So that a balancing valve can be shut and reopened to the same setting, an adjustable stop inside its hollow spindle limits how far a travelling nut can climb. Heights count from the spindle's lower end: the bore is 10 mm up to +42, then has an M8x1 thread to +58 and is at least 8 mm wide above; the nut's flat floor lies at -16 when shut and -3.5 when open, and the stop must reach either and stay put while the nut rubs on it. A 4 mm hexagon key comes from above and reaches down to +59, water or oil at 16 bar and 150 °C presses from below and must not reach the thread, a fitter who forces the wheel with 13 N m loads the stop with about 6 kN, and 3,000 are needed a year.

One turned brass screw, C360, does both jobs: a piston below for sealing and a thread above for setting. It is 79 mm long, with a broached 4 mm socket in its top. At the lowest setting the socket's floor is at +59, just within reach of the key.

The piston is 9.92 mm across and carries two 7.5x1.5 O-rings in grooves of 7.6 mm root. That leaves 1.2 mm for the cord, a 20 % squeeze, and keeps water off the greased M8x1 thread.

The tip narrows to a 4 mm flat. At a friction of 0.15 it drags with about 0.2 N m per kN, while the thread resists turning with about 0.5, so the setting stays. A flat as wide as the piston would drag about as much as the thread holds.

The price is pressure: 6 kN on 12.6 mm² is about 480 MPa, which dents brass. The fitter should stop at first contact, and the shift after forcing is to be tested.

The part in CadQuery (millimetres):

```python
"""Memory screw. Z counts from its tip, which lies at -3 from the spindle's lower end at the highest setting and at -16 at the lowest.

PISTON_TOP and MEMORY_TOP are heights in the spindle at the highest setting.
"""

from math import radians, tan
import cadquery as cq

PISTON_D = 10
PISTON_TOP = 42
MEMORY_TOP = 76
MEMORY_THREAD = 8
MEMORY_KEY = 4
MEMORY_TIP = 3
MEMORY_RINGS = (22, 27)
PISTON_L, MEMORY_L = MEMORY_TIP + PISTON_TOP, MEMORY_TIP + MEMORY_TOP


def turned(profile):
    """A (radius, height) outline revolved about Z."""
    return cq.Workplane("XZ").polyline(profile).close().revolve(360, (0, 0), (0, 1))


def drilled(d, start, end, angle=140):
    """A hole along Z that ends in the drill's point."""
    tip = d / 2 / tan(radians(angle / 2))
    return turned([(0, start), (d / 2, start), (d / 2, end), (0, end + (tip if end > start else -tip))])


def groove(root, low, high):
    return cq.Workplane("XY", origin=(0, 0, low)).circle(root / 2 + 10).circle(root / 2).extrude(high - low)


def hex_bar(across, low, high):
    corners = across / cq.Vector(1, 0, 0).dot(cq.Vector(3**0.5 / 2, 0.5, 0))
    return cq.Workplane("XY", origin=(0, 0, low)).polygon(6, corners).extrude(high - low)


PISTON_R = PISTON_D / 2 - 0.04
MEMORY_BELOW = [(2, 0), (PISTON_R, 2), (PISTON_R, PISTON_L - 0.6)]  # the small tip drags less than the thread holds
MEMORY_ABOVE = [
    (PISTON_R - 0.3, PISTON_L),
    (MEMORY_THREAD / 2, PISTON_L),
    (MEMORY_THREAD / 2, MEMORY_L - 0.7),
    (MEMORY_THREAD / 2 - 0.7, MEMORY_L),
]
MEMORY_GROOVES = [(7.6, z - 1, z + 1) for z in MEMORY_RINGS]  # for O-rings 7.5x1.5
MEMORY_RELIEF, SOCKET_DEEP = (6.7, PISTON_L, PISTON_L + 2), 4


def socket(key, top):
    """A broached hexagon socket over its pilot hole."""
    return drilled(key, top, top - SOCKET_DEEP - 1).union(hex_bar(key, top - SOCKET_DEEP, top))


screw = turned([(0, 0), *MEMORY_BELOW, *MEMORY_ABOVE, (0, MEMORY_L)])
for row in (MEMORY_RELIEF, *MEMORY_GROOVES):
    screw = screw.cut(groove(*row))

result = screw.cut(socket(MEMORY_KEY, MEMORY_L))
```
